Spray nozzles hang on rods under a drone's motors. Each rod is held by a short rubber hose, so that it can give when it catches on a crop. This piece fixes the hose's upper end to the motor's housing.

From the housing's flat underside, downward:
- two M3 threads in the housing, 28.4 mm apart, either side of the axis
- hose: 16 mm bore, 22 mm outside, 38 mm long, its top at 11 mm
- the rod, 16 mm in diameter, starts inside the hose at 32 mm and must be free to tilt
- rod and nozzle together weigh under 0.1 kg
- a 7 mm wide clamp band closes round the hose, its middle at 16 mm
- pesticide drips on everything

1,200 pieces a year.

The weight is trivial; what matters is that the hose can't be pulled off. So the spigot is 16 mm, to suit the hose's bore, and carries a 17 mm barb near its end. The band sits above the barb, and the hose would have to stretch over it to leave.

The spigot ends at 24 mm. That leaves 8 mm of bare hose before the rod begins, and this is where it bends.

Above the spigot is a 22 mm boss, the same diameter as the hose, whose shoulder stops the hose at 11 mm. The flange is 38 mm across and 5 mm thick, enough to surround the heads of the two M3 screws, which just clear the boss. Its lower edge is chamfered.

Apart from the two 3.4 mm screw holes it is all round, so it is turned from 6061-T6 bar. It is then black anodised, because some pesticides, above all those with copper, pit bare aluminium. A 10 mm bore right through takes out about 5 g.

CAD program (FreeCAD, mm):

```python
"""Rod foot."""

import FreeCAD as App
import Part
from FreeCAD import Vector

CLEAR = {3: 3.4, 4: 4.5, 5: 5.5}  # clearance holes
NOZZLE_HOLES = 28.4
ROD_D = 16
FOOT_D = 38
FOOT_T = 5
FOOT_BOSS = 11
FOOT_SPIGOT = 24
FOOT_BORE = 10
BOOT_D = 22
FOOT_BARB = (17, 3.5)
DOWN = Vector(0, 0, -1)


def outline(points):
    wire = Part.makePolygon([Vector(x, 0, z) for x, z in points + points[:1]])
    return Part.Face(wire)


def rod(at, along, d, length):
    return Part.makeCylinder(d / 2, length, at, along)


FOOT_SCREW_HOLES = [rod(Vector(x, 0, 0), DOWN, CLEAR[3], FOOT_T) for x in (-NOZZLE_HOLES / 2, NOZZLE_HOLES / 2)]


def rod_foot_section():
    return outline([
        (FOOT_BORE / 2, 0),
        (FOOT_D / 2, 0),
        (FOOT_D / 2, 1 - FOOT_T),
        (FOOT_D / 2 - 1, -FOOT_T),
        (BOOT_D / 2, -FOOT_T),
        (BOOT_D / 2, -FOOT_BOSS),
        (ROD_D / 2, -FOOT_BOSS),
        (ROD_D / 2, FOOT_BARB[1] - FOOT_SPIGOT),
        (FOOT_BARB[0] / 2, FOOT_BARB[1] - FOOT_SPIGOT),
        (FOOT_BARB[0] / 2, FOOT_BARB[1] - FOOT_SPIGOT - 0.5),
        (ROD_D / 2 - 0.5, -FOOT_SPIGOT),
        (FOOT_BORE / 2, -FOOT_SPIGOT),
    ])


foot = rod_foot_section().revolve(Vector(0, 0, 0), Vector(0, 0, 1), 360)
foot = foot.cut(FOOT_SCREW_HOLES)

result = foot
Part.show(result)
```
